- Moving housing of a micromanipulator's approach slide. It carries a 200 g tool and 20 N pushes in a lab; 150 a year.
- Datum: x from mid-length toward the motor, y across, z from the cover side to the tool face.
- Fixed carriage: 54 x 27, with a hollow 17 wide; the housing travels 12.5 each way to hard stops.
- Two guide rails 70 x 4 high, centred at x 1: backs at y ±18.5, seats at z 17.5, five M2 screws each, every 10, and an M1.6 at each end. A 15° wedge with four M2 screws adjusts the +y rail by 0.25 each way.
- Drive screw at z 10: 11 mm bearings at x 29 to 38, M12 x 0.75 ring, 12 mm coupling from x 46. It thrusts with 200 N when the motor stalls. Its 13 mm nut goes in at the far end, through the hole of a 15 mm plug.
- Limit-switch board 52 x 8.5: middle at y −19.25, seat at z 12.5, two M2 screws. Its 2.4 mm lead leaves at the motor end.
- Motor head: two 5 mm dowels, y ±14.5, z 14, 7.5 deep, each held by an M3 cone-point screw from the cover side at x 44.2.
- Tool face at z 28: T-slot, mouth 7.2, lips 2.8, chamber 20 x 3.7.
- Cover and stop strips: M3 at x ±43, y ±21.5.
- Earth socket 2.5 x 3; the −y flank faces another slide. A blanking pin of the same size fills a second seat in the +y flank, at x 26.5, z 14.4.

The rails, bearings and dowels all have to line up, so they share one piece, milled from 6061 bar and anodised.

- The pocket is 54 + 25 = 79 mm long, and its ends are the hard stops. With 8.5 mm walls for the dowels, the housing comes to 96 mm.
- The bearings sit in a boss 14 mm wide that stands inside the pocket. The carriage's 17 mm hollow passes over it with 1.5 mm each side, so the bearings add no length.
- A rib 27 mm wide holds the T-slot and leaves 3.5 mm beside the chamber. The plate on both sides of it stays lower, at z 21.5, where the stop strip lies.
- The +y rail seat is 1 mm wider, with a 15° wall behind it for the wedge.
- The earth socket enters from below at x 44, clear of the slide that faces the −y flank. Its hole is reamed after anodising, because the film insulates and the socket must touch bare metal.
- Pocket corners have 2.5 mm radii for the cutter.

The model, in build123d:

```python
"""Approach slide body."""

import math
from build123d import *

LOW = (Align.CENTER, Align.CENTER, Align.MIN)
HIGH = (Align.CENTER, Align.CENTER, Align.MAX)
EDGE = 0.3  # broken edges and lead-ins
PRESS, REAM_END = 0.02, 0.6  # interference of pressed pins; blind reamed holes run on past them
BODY_L, BODY_W, BODY_H, BODY_R = 96, 52, 21.5, 3.5
RIB_W, RIB_TOP, RIB_R = 27, 28, 2
SLOT_MOUTH, SLOT_W, SLOT_LIP, SLOT_H, SLOT_RELIEF = 7.2, 20, 2.8, 3.7, 1.2
STRIP_T = 7
CORNER_X, CORNER_Y = 43, 21.5
WALL_W, WALL_FOOT, WALL_NOTCH_W, WALL_NOTCH = 27.6, 0.2, 15, 0.7  # end walls between the cover strips
SCREW_Z = 10
STROKE = 12.5  # each way to the hard stop; the switches open 0.75 before it
CARRIAGE_L = 54
ROOM_X, ROOM_TOP, ROOM_R = CARRIAGE_L / 2 + STROKE, 18, 2.5  # carriage pocket
BOSS_W, BOSS_X, BOSS_FOOT = 14, 27.5, 3.3  # bearing boss
BEARING_D = 11
BEARING_W = 4.5
BEARING_X = 29
BEARING_LAND = 9
RING_D = 12
RING_L = 4.5
BEARING_XS = [BEARING_X, BEARING_X + BEARING_W]
STACK_X = BEARING_XS[1] + BEARING_W
RING_CORE, RING_CORE_X, RING_TAP_X = 11.2, 37.1, 38.3  # its tapped seat
BAY_W, BAY_X = 13.5, STACK_X + RING_L  # open bay for the coupling
PLUG_BORE = 15
SOCKET_D, SOCKET_L, SOCKET_X, SOCKET_Z = 2.5, 3, 26.5, 14.4
FOOT_SOCKET = (44, 10.2)  # the approach slide's rear flank faces the upright slide, so its earth socket opens downward
SOCKET_SEATS = {"left": Plane((SOCKET_X, BODY_W / 2, SOCKET_Z), z_dir=(0, 1, 0)), "right": Plane((SOCKET_X, -BODY_W / 2, SOCKET_Z), z_dir=(0, -1, 0)),
                "foot": Plane((*FOOT_SOCKET, WALL_FOOT), z_dir=(0, 0, -1))}
APPROACH_SEATS = ("foot", "left")
SPACER_Y = 14.5
SPACER_Z = 14
DOWEL_D = 5
DRAW_X = 44.2
DRAW_D = 3
DRAW_SPOT = 3.4
RAIL_PAIR = 8.5
RAIL_HOLE = 1.8
RAIL_PITCH, RAIL_SCREWS, RAIL_SHIFT = 10, 5, 1
RAIL_BACK, RAIL_TOP = 18.5, 17.5
RAIL_MIDDLE = RAIL_BACK - RAIL_PAIR / 2
RAIL_SINK_D, RAIL_SINK, RAIL_CLEAR = 5, 2.7, 2.6  # the holes let a rail shift 0.3 each way
RAIL_XS = [(k - (RAIL_SCREWS - 1) / 2) * RAIL_PITCH for k in range(RAIL_SCREWS)]
OUTER_HOLES = [(x + RAIL_SHIFT, s * (RAIL_BACK - RAIL_HOLE)) for s in (1, -1) for x in RAIL_XS]
END_XS = [RAIL_XS[0] - RAIL_PITCH, RAIL_XS[-1] + RAIL_PITCH]
END_DEPTH = 3.1
END_HOLES = [(x + RAIL_SHIFT, s * (RAIL_BACK - RAIL_HOLE)) for s in (1, -1) for x in END_XS]
RAIL_ROOM = 1
GIB_ANGLE = 15
GIB_Y = 22.2
WEDGE_ROOM_L = 72
LEDGE_W, GIB_ROOM_Y, GIB_ROOM_L, GIB_LEDGE, GIB_DEPTH = 9, 24.5, 46, 14.5, 5.8
GIB_HOLES = [(x + RAIL_PITCH / 2, GIB_Y) for x in RAIL_XS[:-1]]
LIMIT_L = 52
LIMIT_Y = -19.25
LIMIT_LEDGE = 12.5
LIMIT_DEPTH = 5.3
LIMIT_ROOM_Y = -24
LIMIT_ROOM_L = 70
LIMIT_HOLES = [(-5, 1.75), (5, 1.75)]
LEAD_Y = -18
NOTCH_W = 2.6
NOTCH_TOP = 10
LEDGES = [(GIB_ROOM_L, (RAIL_SHIFT, GIB_ROOM_Y - LEDGE_W / 2), GIB_LEDGE), (LIMIT_ROOM_L, (0, LIMIT_ROOM_Y + LEDGE_W / 2), LIMIT_LEDGE)]


def both(x, y):
    """Four points, mirrored about both axes."""
    return [(i * x, j * y) for i in (1, -1) for j in (1, -1)]


def pair(pitch):
    return [(-pitch / 2, 0), (pitch / 2, 0)]


def across(x):
    """A plane square to the screw at x; its own x and y are the unit's y and z."""
    return Plane.YZ.offset(x)


def t_slot(face, side):
    """Section of the T-slot under a face that looks up (side 1) or down (-1)."""
    deep = SLOT_LIP + SLOT_H + SLOT_RELIEF
    with BuildSketch() as slot:
        with Locations((0, face - side * deep / 2)):
            Rectangle(SLOT_MOUTH, deep)
        with Locations((0, face - side * (SLOT_LIP + SLOT_H / 2))):
            Rectangle(SLOT_W, SLOT_H)
    return slot.sketch


def polar(r, angle):
    return r * math.cos(math.radians(angle)), r * math.sin(math.radians(angle))


def gib_slope(z):
    """The y of the wedge face at a height z."""
    return RAIL_BACK + RAIL_ROOM + (RAIL_TOP - z) * math.tan(math.radians(GIB_ANGLE))


def end_walls():
    """They close the ends between the cover strips; the bearing boss is left standing on what lies between them."""
    with BuildPart() as walls:
        with Locations((0, 0, WALL_FOOT)):
            Box(BODY_L, WALL_W, STRIP_T + EDGE - WALL_FOOT, align=LOW)
        Box(BODY_L, WALL_NOTCH_W, WALL_NOTCH, align=LOW, mode=Mode.SUBTRACT)
        Box(2 * ROOM_X, WALL_W, BOSS_FOOT, align=LOW, mode=Mode.SUBTRACT)
        feet = walls.edges().group_by(Axis.Z)[0] + walls.edges().filter_by(Axis.Y).group_by(Axis.Z)[1]
        chamfer(feet + walls.edges().filter_by(Axis.Z).group_by(SortBy.LENGTH)[-1], EDGE)
    return walls.part


seats = APPROACH_SEATS

end = BODY_L / 2
with BuildPart() as body:
    with BuildSketch(Plane.XY.offset(STRIP_T)):
        RectangleRounded(BODY_L, BODY_W, BODY_R)
    extrude(amount=BODY_H - STRIP_T)
    chamfer(body.edges().group_by(Axis.Z)[0] + body.edges().group_by(Axis.Z)[-1], EDGE)
    add(end_walls())
    with BuildSketch(Plane.XY.offset(BODY_H - EDGE)):
        RectangleRounded(BODY_L, RIB_W, RIB_R)
    extrude(amount=RIB_TOP - BODY_H + EDGE)
    extrude(across(0) * t_slot(RIB_TOP, 1), amount=end, both=True, mode=Mode.SUBTRACT)
    slot = body.edges().filter_by_position(Axis.Y, -SLOT_W / 2, SLOT_W / 2).filter_by_position(Axis.Z, SCREW_Z, RIB_TOP - EDGE).group_by(Axis.X)
    chamfer(body.edges().group_by(Axis.Z)[-1] + slot[0] + slot[-1], EDGE)
    # carriage pocket round the bearing boss, with the rail seats at its sides
    for reach, extra, top in ((RAIL_BACK, RAIL_ROOM, RAIL_TOP), (RAIL_MIDDLE, 0, ROOM_TOP)):
        with BuildSketch() as room:
            with Locations((0, extra / 2)):
                Rectangle(2 * ROOM_X, 2 * reach + extra)
            with Locations((ROOM_X, 0)):
                Rectangle(2 * (ROOM_X - BOSS_X), BOSS_W, mode=Mode.SUBTRACT)
            fillet(room.vertices().filter_by(lambda v: abs(v.X) > ROOM_X - 1), ROOM_R)
        extrude(amount=top, mode=Mode.SUBTRACT)
    for length, middle, ledge in LEDGES:
        with BuildSketch():
            with Locations(middle):
                RectangleRounded(length, LEDGE_W, ROOM_R)
        extrude(amount=ledge, mode=Mode.SUBTRACT)
    with BuildSketch(Plane((RAIL_SHIFT, gib_slope(RAIL_TOP), RAIL_TOP), x_dir=(1, 0, 0), z_dir=(0, *polar(1, GIB_ANGLE - 90)))):
        with Locations((0, ROOM_R)):  # sloping wall behind the gib
            SlotOverall(WEDGE_ROOM_L, 2 * ROOM_R)
    extrude(amount=RAIL_TOP, mode=Mode.SUBTRACT)
    with Locations((end, LEAD_Y, NOTCH_TOP)):  # way of the switch lead
        Box(2 * (end - LIMIT_L / 2), NOTCH_W, NOTCH_TOP, align=HIGH, mode=Mode.SUBTRACT)
    with Locations(Plane.XY.offset(BODY_H)):
        with Locations(*both(CORNER_X, CORNER_Y)):
            CounterSinkHole(3 / 2, 3 / 2 + EDGE, counter_sink_angle=90)
        with Locations(*OUTER_HOLES):
            CounterBoreHole(RAIL_CLEAR / 2, RAIL_SINK_D / 2, RAIL_SINK, depth=BODY_H - RAIL_TOP)
    with Locations(*[(x, y, RAIL_TOP) for x, y in END_HOLES]):
        Cylinder(1.6 / 2, END_DEPTH, align=LOW, mode=Mode.SUBTRACT)
    with Locations(*[(x + RAIL_SHIFT, y, GIB_LEDGE) for x, y in GIB_HOLES]):
        Cylinder(2 / 2, GIB_DEPTH, align=LOW, mode=Mode.SUBTRACT)
    with Locations(*[(x, LIMIT_Y - y, LIMIT_LEDGE) for x, y in LIMIT_HOLES]):
        Cylinder(2 / 2, LIMIT_DEPTH, align=LOW, mode=Mode.SUBTRACT)
    # motor end: coupling bay, thread of the ring, bearing seat and its shoulder
    with BuildSketch(across(BAY_X)):
        SlotCenterToCenter(2 * SCREW_Z, BAY_W, rotation=90)
    extrude(amount=end - BAY_X, mode=Mode.SUBTRACT)
    for back, width in ((EDGE, BAY_W), (0, BAY_W + 2 * EDGE)):
        with BuildSketch(across(end - back)):
            SlotCenterToCenter(2 * SCREW_Z, width, rotation=90)
    loft(mode=Mode.SUBTRACT)
    for d, x in ((RING_D, RING_TAP_X), (RING_CORE, RING_CORE_X), (BEARING_D, BEARING_X), (BEARING_LAND, BOSS_X)):
        with BuildSketch(across(x)):
            with Locations((0, SCREW_Z)):
                Circle(d / 2)
        extrude(amount=BAY_X - x, mode=Mode.SUBTRACT)
    with Locations(*[Plane((end, y, SPACER_Z), z_dir=(1, 0, 0)) for y, _ in pair(2 * SPACER_Y)]):
        CounterSinkHole(DOWEL_D / 2, DOWEL_D / 2 + EDGE, depth=end - ROOM_X + ROOM_R, counter_sink_angle=90)
    with Locations(*[Plane((DRAW_X, y, 0), z_dir=(0, 0, -1)) for y, _ in pair(2 * SPACER_Y)]):
        CounterBoreHole(DRAW_D / 2, DRAW_SPOT / 2, STRIP_T, depth=SPACER_Z)
    # far end: the ball nut and its box spanner go in through the plug's hole
    with Locations(Plane((-end, 0, SCREW_Z), z_dir=(-1, 0, 0))):
        CounterSinkHole(PLUG_BORE / 2, PLUG_BORE / 2 + EDGE, depth=end - ROOM_X, counter_sink_angle=90)
    with Locations(*[Plane((-end, y, SPACER_Z), z_dir=(-1, 0, 0)) for y, _ in pair(2 * SPACER_Y)]):
        CounterSinkHole(4 / 2, 4 / 2 + EDGE, depth=end - ROOM_X + ROOM_R, counter_sink_angle=90)
    with Locations(*[SOCKET_SEATS[seat] for seat in seats]):
        Hole((SOCKET_D - PRESS) / 2, depth=SOCKET_L + REAM_END)

result = body.part
```
